Each of the 300 drive wheels built a year turns on one such shaft, which carries the wheel on its free end. Measured from the wheel's middle plane into the gearbox, the wheel's disc bears at −19 mm and has a 50 mm bore and five M12 studs on an 80 mm circle; a 50 mm lip seal runs from −1 to 7 mm, and two taper roller bearings of 40 mm bore have their inner rings at 14 to 32 mm and 100 to 118 mm. A gear of 40 mm bore sits at 40 to 100 mm on a 12 mm wide key and brings up to 370 N·m; a loose spacer ring fills the 8 mm between the first bearing and the gear; an M10 end screw with a washer clamps the row. The floor, 115 mm below, pushes up with 10,000 N and sideways with 3,200 N.

The free end sets the strength. Taken at the far side of the inner bearing, the bending moment is 10,000 N × 32 mm + 3,200 N × 115 mm = 688 N·m. On a 40 mm section of 6,283 mm³ this is 110 MPa, reversed at every turn. On a plain section, quenched and tempered 42CrMo4 has ample reserve; the shaft is turned, milled and ground.

Sharp inside corners would take most of that reserve. At the first bearing's shoulder, 14 mm from the wheel's middle plane, 508 N·m gives 81 MPa, and a sharp corner can treble this. So both this corner and the one at the flange are rounded. The one at the flange has a radius of 1 mm. At the shoulder such a radius could hold the bearing off, as the inner ring's small end lies there and its corner is smaller than the 1.5 mm at the large end. This corner has an undercut with a radius of 0.8 mm, 0.3 mm deep in the seat and 0.2 mm in the shoulder, which clears even a sharp-edged ring. On the 39.4 mm left, 508 N·m gives 85 MPa; the radius raises this about 2.4 times, to some 200 MPa, and the steel bears some 300 MPa in reverse.

Shaft and wheel flange are one piece, 148 mm long, so no joint lies where the bending is greatest. The flange is 104 mm across and 14 mm thick, tapped through for the studs, with a 12 mm spigot that centres the wheel.

Behind it, the 50 mm seal land ends in the shoulder for the first bearing. One 40 mm seat then carries both bearings and the gear.

The keyway is 50 mm long, in the middle of the gear's hub. The shaft stops 1 mm short of the last inner ring's outer face, so the end washer clamps the row and not the shaft.

The model, in CadQuery:

```python
"""Wheel shaft.

z starts at the spigot's free end and runs into the gearbox; the wheel's middle plane lies at z = 31.
Names that end in _X are measured from that plane.
"""

import cadquery as cq

SLIP = 0.03
SEAT = 0.012  # on a shaft under a bearing
LEAD = 0.5  # lead-in chamfer
PITCH = {3: 0.5, 4: 0.7, 5: 0.8, 6: 1, 8: 1.25, 10: 1.5, 12: 1.75}
KEYS = {18: (6, 6, 3.5, 2.8), 25: (8, 7, 4, 3.3), 40: (12, 8, 5, 3.3)}  # DIN 6885 by shaft: width, height, depth in shaft, in hub

OFFSET = 70  # from the wheel's middle plane to the middle of the gear's hub
WHEEL_SEAL = (50, 72, 8)
AXLE_TAP = 21
WHEEL_BEARING = (40, 80, 19.75, 18, 16, 1.5, 9.4, 17, 13.86, 11.99, -131, 144.4)
INNER_CUP_X = 12  # back of the wheel side cup
CROWN_HUB = 30
AXLE_WASHER_X = OFFSET + CROWN_HUB + WHEEL_BEARING[3]
AXLE_KEY = (OFFSET, 50)  # middle, length
DISH_X = -31
STUD_PCD = 80
STUD_COUNT = 5
DISC_X = -19
WHEEL_PILOT = 50
FLANGE_D = 104
FLANGE_X = -5
FLANGE_ROUND = 1  # radius of the inside corner between flange and seal land
UNDERCUT_R, UNDERCUT_SEAT, UNDERCUT_FACE = 0.8, 0.3, 0.2  # at the first bearing's shoulder: radius, depth in the seat, in the shoulder
SEAT_D = WHEEL_BEARING[0] + SEAT
SHOULDER_Z = INNER_CUP_X + WHEEL_BEARING[2] - WHEEL_BEARING[3] - DISH_X
UNDERCUT_D = SEAT_D - 2 * UNDERCUT_SEAT

DISC_Z = DISC_X - DISH_X
FLANGE_Z = FLANGE_X - DISH_X
END_Z = AXLE_WASHER_X - 1 - DISH_X

# half section: (radius, z)
pilot_r = (WHEEL_PILOT - SLIP) / 2
flange_r = FLANGE_D / 2
seal_r = WHEEL_SEAL[0] / 2
seat_r = SEAT_D / 2
undercut_r = UNDERCUT_D / 2
WHEEL_SHAFT = [
    (0, 0),
    (pilot_r - LEAD, 0),
    (pilot_r, LEAD),
    (pilot_r, DISC_Z),
    (flange_r - LEAD, DISC_Z),
    (flange_r, DISC_Z + LEAD),
    (flange_r, FLANGE_Z - LEAD),
    (flange_r - LEAD, FLANGE_Z),
    (seal_r, FLANGE_Z),
    (seal_r, SHOULDER_Z - LEAD),
    (seal_r - LEAD, SHOULDER_Z),
    (seat_r + 1.2, SHOULDER_Z),
    (seat_r + 1, SHOULDER_Z - UNDERCUT_FACE),
    (undercut_r, SHOULDER_Z - UNDERCUT_FACE),
    (undercut_r, SHOULDER_Z + 1.4),
    (seat_r, SHOULDER_Z + 2.5),
    (seat_r, END_Z - LEAD),
    (seat_r - LEAD, END_Z),
    (0, END_Z),
]


def ring(radius, z):
    """Picks the circular edge of that radius at height z."""
    return lambda e: e.geomType() == "CIRCLE" and abs(e.radius() - radius) < 0.01 and abs(e.Center().z - z) < 0.01


shaft = cq.Workplane("XZ").polyline(WHEEL_SHAFT).close().revolve(360, (0, 0), (0, 1))
shaft = shaft.edges().filter(ring(seal_r, FLANGE_Z)).fillet(FLANGE_ROUND)
shaft = shaft.edges().filter(ring(undercut_r, SHOULDER_Z - UNDERCUT_FACE)).fillet(UNDERCUT_R)

# M12 wheel studs
studs = cq.Workplane("XY").polarArray(STUD_PCD / 2, 180, 360, STUD_COUNT).circle(12 / 2).extrude(FLANGE_Z)

# keyway on the +x side
key_width, _, key_depth, _ = KEYS[WHEEL_BEARING[0]]
key_floor = cq.Plane(
    origin=(WHEEL_BEARING[0] / 2 - key_depth, 0, AXLE_KEY[0] - DISH_X),
    xDir=(0, 0, 1),
    normal=(1, 0, 0),
)
keyway = cq.Workplane(key_floor).slot2D(AXLE_KEY[1], key_width).extrude(WHEEL_BEARING[0])

# blind M10 thread, drilled three pitches deeper
thread = (
    cq.Workplane("XY", origin=(0, 0, END_Z))
    .circle(10 / 2)
    .extrude(-AXLE_TAP)
    .union(
        cq.Workplane("XY", origin=(0, 0, END_Z))
        .circle((10 - PITCH[10]) / 2)
        .extrude(-(AXLE_TAP + 3 * PITCH[10]))
    )
)

result = shaft.cut(studs).cut(keyway).cut(thread)
```
